- Closes the gear case that drives a robot vacuum's main roller, and supports the far ends of its shafts.
- Datum: the motor's shaft, x along the gear train, z from the motor's face. The case's open face is at z = 11.
- Case outline: a 1.7 mm wall round a belt of four circles, with x and radius 0 and 11.5, 15 and 13.3, 30.6 and 13.3, 49.8 and 9.1 mm.
- Case bosses, 5.2 mm across with 1.75 mm pilot holes: (-14.2, 0), (22.8, 16), (22.8, -16).
- Fixed 2 mm pins at x = 15 and 30.6, ending at z = 12.4 with a chamfer of about 0.35 mm. They are 12 mm pins to ISO 2338, whose length may be 0.5 mm out either way. Gears on them end at z = 10.7.
- Turning 4 mm stub at x = 49.8, ending at z = 12.8.
- Nothing may pass z = 14.
- Load: 22 N at each mesh of the gear at x = 30.6, at a jam.
- Hair and dust outside, grease inside. 100,000 a year.

The lid is a flat 2 mm plate on the case's own outline, from z = 11 to 13. That leaves 1 mm to the limit.

The pin at 30.6 mm carries the worst load. Both meshes push the same way, so it sees 44 N, of which I take half, 22 N, at the lid. The pin sockets are 2.05 mm wide and 2 mm deep. Between the lead-in and its own chamfer the pin bears on 0.95 mm, which puts about 12 MPa on the plastic. PA6 takes that, and it is also a fair bearing for the turning stub, which runs in a 4.2 mm hole. The lead-ins of the pin sockets are only 0.1 mm, for the sake of the shortest pin. With 0.3 mm, as at the stub, it would bear on only 0.25 mm, at 44 MPa, which is about where moist PA6 yields. With 0.1 mm it bears on 0.45 mm, at 24 MPa, and its own chamfer still guides it in.

All three holes end blind at z = 13, each under a round pad that rises to z = 13.8, 6 mm wide over the pins and 8 mm over the stub. That leaves a skin of 0.8 mm against dust and grease, and 0.2 mm to the limit. The plate alone is too thin for this. Sockets 1.45 mm deep, under a skin of 0.55 mm, would suit pins of nominal length, but the longest pins end at z = 12.9, 0.45 mm past such a floor, and would hold the lid off the case or burst the skin. Now they stop 0.1 mm short of the floor, and the stub 0.2 mm. A stub hole open right through would let dust in and grease out by the 0.1 mm gap round the stub. Lead-ins at all three holes let the lid find its shafts when it is pressed on.

The four screws are countersunk, as pan heads would stand past z = 14. Three go into the case's present bosses. They don't hold the roller end: the lid runs 38 mm past the last of them, and a 2 mm plate of PA6 can warp or be pushed open there. The fourth screw holds it, at (49.8, 11.8), where the lid has a 5.2 mm boss. The case has none there yet, so I ask its designer for one, 5.2 mm across with a 1.75 mm pilot hole as deep as the other three. The plate is injection moulded, with nothing that needs a slide.

CAD program (build123d, mm):

```python
"""Roller gear lid."""

from math import acos, cos, degrees, hypot, radians, sin
from build123d import *

DRAFT = 0.6
WALL = 2.0
PLAY = 0.2  # between moulded faces that run
LEAD_IN = 0.3  # at the mouths of seats and screw holes
PIN_LEAD_IN = 0.1  # small, to leave the shortest pin enough to bear on
SMALL_CLEAR = 2.4
SMALL_BOSS = 5.2
FLAT_HEAD_D = 4.2
PIN_SOCKET = 2.0  # the longest pin reaches 1.9 mm into it
PIN_PAD_D, STUB_PAD_D, SKIN = 6, 8, 0.8  # pads that close the holes over the shafts' ends
PIN_FIT = 2.05
ROLLER_TRAIN = [(0.5, 12, 48), (0.6, 12, 40), (0.6, 40, 24)]
CASE_WALL = 1.7
CASE_DEPTH = 11


def stations(train):
    """Each shaft's distance from the motor."""
    return [sum(m * (a + b) / 2 for m, a, b in train[:k]) for k in range(len(train) + 1)]


ROLLER_AT = stations(ROLLER_TRAIN)
ROLLER_ROOM = [(0, 11.5), (ROLLER_AT[1], 13.3), (ROLLER_AT[2], 13.3), (ROLLER_AT[3], 9.1)]
ROLLER_EARS = [(-14.2, 0), (22.8, 16), (22.8, -16), (ROLLER_AT[3], 11.8)]  # the last holds the roller end


def polar(r, angle, x=0.0, y=0.0):
    return x + r * cos(radians(angle)), y + r * sin(radians(angle))


def path(*steps):
    """A face whose edge runs straight to each (x, y), or on an arc by ((through), (to))."""
    here, edges = steps[0], []
    for step in (*steps[1:], steps[0]):
        curved = isinstance(step[0], tuple)
        there = step[1] if curved else step
        if hypot(there[0] - here[0], there[1] - here[1]) > 1e-6:
            edges.append(Edge.make_three_point_arc(here, *step) if curved else Edge.make_line(here, there))
        here = there
    return Face(Wire(edges))


def disc(d, x=0, y=0):
    return Face(Wire.make_circle(d / 2, Plane((x, y, 0))))


def discs(d, points):
    return [disc(d, *p) for p in points]


def belt(circles, more=0.0):
    """The outline that wraps circles (x, radius) standing in a row."""
    circles = [(x, r + more) for x, r in circles]
    turns = [degrees(acos((ra - rb) / (xb - xa))) for (xa, ra), (xb, rb) in zip(circles, circles[1:])]
    up = lambda k, a, side: polar(circles[k][1], side * a, circles[k][0])
    last, steps = len(turns), [up(0, turns[0], 1)]
    for k in range(1, last):
        steps += [up(k, turns[k - 1], 1), (up(k, (turns[k - 1] + turns[k]) / 2, 1), up(k, turns[k], 1))]
    steps += [up(last, turns[-1], 1), (up(last, 0, 1), up(last, turns[-1], -1))]
    for k in range(last - 1, 0, -1):
        steps += [up(k, turns[k], -1), (up(k, (turns[k - 1] + turns[k]) / 2, -1), up(k, turns[k - 1], -1))]
    return path(*steps, up(0, turns[0], -1), (up(0, 180, 1), steps[0]))


def drafted(sketch, start, end, draft=DRAFT, on=Plane.XY):
    """Solids that have the sketch's size at start and narrow toward end."""
    solids = []
    for face in (f for s in (sketch if isinstance(sketch, list) else [sketch]) for f in s.faces()):
        solid = Solid.extrude(Pos(Z=start) * face, (0, 0, end - start))
        if draft:
            sides = [f for f in solid.faces() if abs(f.normal_at().Z) < 0.01]
            solid = solid.draft(sides, Plane((0, 0, start), z_dir=(0, 0, end - start)), draft)
        solids.append(on.location * solid)
    return solids


def pad(sketch, start, end, draft=DRAFT, on=Plane.XY):
    add(drafted(sketch, start, end, draft, on))


def pocket(sketch, start, end, draft=DRAFT, on=Plane.XY):
    add(drafted(sketch, start, end, draft, on), mode=Mode.SUBTRACT)


def holes(d, points, start, end, on=Plane.XY):
    pocket(discs(d, points), start, end, 0, on)


def lead_ins(d, points, mouth, floor, on=Plane.XY, size=LEAD_IN):
    pocket(discs(d + 2 * size, points), mouth, mouth + (size + 0.1) * (1 if floor > mouth else -1), 45, on)


def countersinks(points, face, far, on=Plane.XY):
    """Seats for the flat-head screws, whose heads lie in the face."""
    way = 1 if far > face else -1
    holes(SMALL_CLEAR, points, face, far, on)
    pocket(discs(FLAT_HEAD_D, points), face, face + way * (FLAT_HEAD_D - SMALL_CLEAR) / 2, 45, on)


def gear_lid(room, depth, ears, pins, mounts=()):
    pad([belt(room, CASE_WALL), *discs(SMALL_BOSS, [*ears, *mounts])], depth, depth + WALL, 0)
    holes(PIN_FIT, [(x, 0) for x in pins], depth, depth + PIN_SOCKET)
    lead_ins(PIN_FIT, [(x, 0) for x in pins], depth, depth + WALL, size=PIN_LEAD_IN)


with BuildPart() as lid:
    gear_lid(ROLLER_ROOM, CASE_DEPTH, ROLLER_EARS, ROLLER_AT[1:3])
    holes(4 + PLAY, [(ROLLER_AT[3], 0)], CASE_DEPTH, CASE_DEPTH + WALL)
    lead_ins(4 + PLAY, [(ROLLER_AT[3], 0)], CASE_DEPTH, CASE_DEPTH + WALL)
    pads = discs(PIN_PAD_D, [(x, 0) for x in ROLLER_AT[1:3]]) + discs(STUB_PAD_D, [(ROLLER_AT[3], 0)])
    pad(pads, CASE_DEPTH + WALL, CASE_DEPTH + WALL + SKIN)  # keep dust out and grease in
    countersinks(ROLLER_EARS, CASE_DEPTH + WALL, CASE_DEPTH)

result = lid.part
```
